The spring balancer of a robot's shoulder needs a housing that swings between two supports and holds the springs against the pull of a rod. From the crossing of its own axis and the swing axis, the springs, Ø180 outside, reach from a Ø180 piston's face at −266 mm to a front cap's face at +348, and the piston, whose back is at −278, travels 269 mm forward; a rear plug with a Ø50 spigot and an Ø84 flange 7 mm thick carries a guide rod on the axis, and two fixed pins enter from the sides, Ø50 to 124.3 mm from the axis and Ø40 from there to 104, in bushes of 44 outside and 20 length, and their supports stand at least 127 mm off the axis. The springs push with up to 15 kN, a fitter must be able to lift the piston off its rest to connect the rod, and 200 are built a year.

A long pot with one closed end takes the spring force from the cap back to the side pins. Ductile iron, sand cast lying down with one core, gives pot, flange and side bosses together.

The cast bore of 186 leaves 3 mm round the piston, which never touches it. With 206 outside the wall is 10 mm, and 15 kN stretches it by only 2.4 MPa, so casting sets its thickness rather than strength.

At the mouth a Ø230 flange takes eight M10 screws for the cap. The cap's seat is bored to 188 for 32 mm, right through the narrower cast throat, so piston and springs pass in freely.

The side bosses end 124 mm from the axis, 0.3 mm short of the pins' Ø50 shoulders, which so hold the barrel sideways. Each is bored 22 deep for its bush, which bears 7,500 / (40 · 20) = 9 MPa. Two M10 threads through the floor take jack screws that lift the piston, and act as vents in use.

CAD program (CadQuery, mm):

```python
"""Barrel."""

import math
import cadquery as cq

DRAFT = 1
STOCK = 3
LEAD = 0.8

BARREL_D, BARREL_BORE, BARREL_BACK, BARREL_FLOOR, BARREL_FRONT, BARREL_BOSS = 206, 186, -312, -286, 356, 124
BARREL_FLANGE, CAP_SEAT, CAP_BOLTS = 230, 32, (8, 104, 10, 35, 18, 22.5)  # the cap's seat is bored right through the cast throat
PLUG_D, PLUG_PILOT, PLUG_THICK, PLUG_BOLTS = 84, 50, 7, (4, 33.5, 6, 16, 7, 45)
TRUNNION_BUSH = (40, 44, 20)
PITCH = {6: 1, 10: 1.5}
TAP_DRILL = {6: 5, 10: 8.5}


def threads_for(plane, bolts):
    """Tapped holes for a circle of screws, running along the plane's z."""
    n, r, d, long, grip, start = bolts
    pitch, core = PITCH[d], TAP_DRILL[d]
    thread = math.ceil(long - grip + 1.5 * pitch) + 1
    deep = thread + math.ceil(3 * pitch)
    drilling = (
        cq.Workplane("XZ")
        .polyline([(0, 0), (d / 2, 0), (d / 2, thread), (core / 2, thread), (core / 2, deep), (0, deep + 0.3 * core)])
        .close()
        .revolve(360, (0, 0, 0), (0, 1, 0))
        .val()
    )
    return (
        cq.Workplane(plane)
        .polarArray(r, start, 360, n)
        .eachpoint(lambda loc: drilling.moved(loc), True)
    )


# the turned outside, its back corner rounded
flange_r = BARREL_FLANGE / 2 + 0.5 * 30 / (30 + STOCK)  # the flange's draft, at the faced mouth
profile = (
    cq.Sketch()
    .polygon([
        (0, BARREL_BACK),
        (PLUG_D / 2 + 8, BARREL_BACK),
        (BARREL_D / 2 - 2, BARREL_BACK + 8),
        (BARREL_D / 2, BARREL_BACK + 60),
        (BARREL_D / 2, BARREL_FRONT - 42),
        (BARREL_FLANGE / 2, BARREL_FRONT - 30),
        (flange_r, BARREL_FRONT),
        (0, BARREL_FRONT),
        (0, BARREL_BACK),
    ])
    .vertices(cq.selectors.NearestToPointSelector((BARREL_D / 2 - 2, BARREL_BACK + 8, 0)))
    .fillet(24)
)
barrel_skin = cq.Workplane("XZ").placeSketch(profile).revolve(360, (0, 0, 0), (0, 1, 0))

# trunnion bosses along y, the swing axis
trunnion = cq.Workplane("ZX", origin=(0, 85, 0)).circle(36).extrude(BARREL_BOSS - 85, taper=DRAFT)

# the bore, with the seats for the cap and the plug
plug_face = BARREL_BACK + PLUG_THICK
barrel_room = (
    cq.Workplane("XZ")
    .moveTo(0, BARREL_BACK)
    .lineTo((PLUG_D + 1) / 2, BARREL_BACK)
    .lineTo((PLUG_D + 1) / 2, plug_face)
    .lineTo(PLUG_PILOT / 2 + LEAD, plug_face)
    .lineTo(PLUG_PILOT / 2, plug_face + LEAD)
    .lineTo(PLUG_PILOT / 2, BARREL_FLOOR + 4)
    .lineTo(35, BARREL_FLOOR + 4)
    .lineTo(40, BARREL_FLOOR)
    .lineTo(BARREL_BORE / 2 - 8, BARREL_FLOOR)
    .tangentArcPoint((BARREL_BORE / 2, BARREL_FLOOR + 8), relative=False)
    .lineTo(BARREL_BORE / 2, BARREL_FRONT - CAP_SEAT)
    .lineTo(BARREL_BORE / 2 + 1, BARREL_FRONT - CAP_SEAT)
    .lineTo(BARREL_BORE / 2 + 1, BARREL_FRONT - LEAD)
    .lineTo(BARREL_BORE / 2 + 1 + LEAD, BARREL_FRONT)
    .lineTo(0, BARREL_FRONT)
    .close()
    .revolve(360, (0, 0, 0), (0, 1, 0))
)

# seats for the trunnion bushes
bush_r = TRUNNION_BUSH[1] / 2
bush_seat = (
    cq.Workplane("XY")
    .polyline([
        (0, BARREL_BOSS - 22),
        (bush_r, BARREL_BOSS - 22),
        (bush_r, BARREL_BOSS - LEAD),
        (bush_r + LEAD, BARREL_BOSS),
        (0, BARREL_BOSS),
    ])
    .close()
    .revolve(360, (0, 0, 0), (0, 1, 0))
)

cap_holes = threads_for(cq.Plane((0, 0, BARREL_FRONT), (1, 0, 0), (0, 0, -1)), CAP_BOLTS)
plug_holes = threads_for(cq.Plane((0, 0, plug_face), (1, 0, 0), (0, 0, 1)), PLUG_BOLTS)
jack_holes = (
    cq.Workplane("XY", origin=(0, 0, BARREL_BACK))
    .pushPoints([(0, -68), (0, 68)])
    .circle(5)
    .extrude(30)
)

result = (
    barrel_skin
    .union(trunnion)
    .union(trunnion.mirror("XZ"))
    .cut(barrel_room)
    .cut(bush_seat)
    .cut(bush_seat.mirror("XZ"))
    .cut(cap_holes)
    .cut(plug_holes)
    .cut(jack_holes)
)
```
